Three hinges, hidden in the gutter round an enclosure's door, each need a pin. That makes 60,000 a year.

The body's leaf has two knuckles with 5.2 mm bores, 76 mm over their outer ends. Between them sits the door's knuckle, 22 mm long with 1.5 mm of end play. It runs on two plastic bushes of 5.0 mm bore, one at each end, pressed in 5.5 mm deep under 0.5 mm flanges. The pin enters from above, where 82 mm of way is free to a radius of 4.2 mm. At the hinge itself there is 5.5 mm of room round the axis. With the door open, a fitter must be able to take the pin out by hand; otherwise it stays put.

The door turns 120° against a stop close to the pin. A push of 45 N on the door's far edge puts about 1,400 N across each pin. Water runs through the gutter.

The stop decides the steel. Each bush passes on about 700 N, up to 4.75 mm from the edge of the next body knuckle. That bends a 4.9 mm pin with up to 3.3 N·m, or about 290 MPa, close to where soft heading steel yields. I use 23MnB4, quenched and tempered to class 10.9, which leaves ample margin. Zinc plating protects it in the wet gutter.

The shank is 4.9 mm, a slip fit in the 5.0 mm bushes that a hand can push out. A 7 mm head, 1.5 mm thick, passes down the way with 0.7 mm to spare and rests on the upper knuckle. Below the lower knuckle a 4 mm groove takes a spring clip about 9 mm across, which fits the 5.5 mm of room round the axis. Head and groove are 76.4 mm apart, which leaves 0.4 mm of play over the leaf.

Under its head the pin is 78.7 mm long, so it clears the hinge within the 82 mm way. Cold heading forms the head, and the groove is rolled.

The part in CadQuery (millimetres):

```python
"""Hinge pin, drawn upside down: its head is at the bottom, with the underside on z = 0."""

import cadquery as cq

HINGE_L = 76
PIN_D, PIN_HEAD, PIN_GRIP = 4.9, 7, HINGE_L + 0.4
CLIP_GROOVE = 4
CLIP_T = 0.7


def pin_profile(d, head, grip):
    """Head, shank and the groove for a DIN 6799 clip."""
    r, root, end = d / 2, CLIP_GROOVE / 2, grip + CLIP_T + 0.05
    return [(0, -1.5), (head / 2, -1.5), (head / 2, 0), (r, 0), (r, grip), (root, grip), (root, end), (r, end), (r, end + 1), (r - 0.5, end + 1.5), (0, end + 1.5)]


profile = pin_profile(PIN_D, PIN_HEAD, PIN_GRIP)

result = cq.Workplane("XZ").polyline(profile).close().revolve(360, (0, 0, 0), (0, 1, 0))
```
